The tail of a mobile conveyor stands on two castors. Each needs a level foot plate, but the beam above it rises toward the head at 7.2° when the machine is pushed about. Design the piece that fills the gap and carries the beam on the plate.

Measure from the beam's lower corner at its tail end. The plate's top lies 3 mm below that corner and reaches 74 mm toward the head. The beam is 40 mm wide. A castor bolt's head, 15 mm over its corners, stands on the plate 58 mm from the tail end and 20.5 mm from the beam's inner edge. The plate begins 3 mm from that edge, which leaves 10 mm beside the head.

The castor swivels about a point 16 mm from the tail end and 56 mm from the beam's inner edge, and its wheel trails by 40 mm. A 5 mm gusset stands across the plate about 25 mm from the tail end, and begins 15 mm from the beam's inner edge. It is welded to the plate and to the beam's outer side, and keeps the plate from tilting sideways.

Allow for the castor's full rating of 300 kg, about 3 kN. Yearly need: 600, two to a machine. The place gets wet and dusty.

The gap is a wedge, so I cut that shape from plate and stand it on edge. The 7.2° slope is then part of the laser's outline and needs no milling. S235 welds readily to beam and foot plate.

The piece is 64 mm long. It is 3 mm high at the tail end and 3 + 64 × tan 7.2° = 11.1 mm at the other, so it touches beam and plate over its whole length. It stops 10 mm short of the foot plate's edge, where the end weld needs room.

It is 8 mm thick, so it fits into the 10 mm between the plate's inner edge and the bolt's head. Strength doesn't decide the thickness, as the gusset takes the sideways tilt. Squeezed evenly, the piece bears 3,000 N / (64 × 8) mm² = 6 MPa. When the wheel trails toward the tail, the load lies 32 − 16 + 40 = 56 mm from the piece's middle, which adds 3,000 × 56 / (8 × 64² / 6) = 31 MPa. Even if the gusset took none of that, the 37 MPa together would be far below the 235 MPa at which S235 yields.

The model, in CadQuery:

```python
"""Foot wedge."""

import math
import cadquery as cq

INCLINE = 7.2
WEDGE_L, WEDGE_T, WEDGE_THIN = 64, 8, 3


def tan(angle):
    return math.tan(math.radians(angle))


wedge = (
    cq.Workplane("XY")
    .polyline([(0, -WEDGE_THIN), (WEDGE_L, -WEDGE_THIN), (WEDGE_L, WEDGE_L * tan(INCLINE)), (0, 0)])
    .close()
    .extrude(WEDGE_T)
)

result = wedge
```
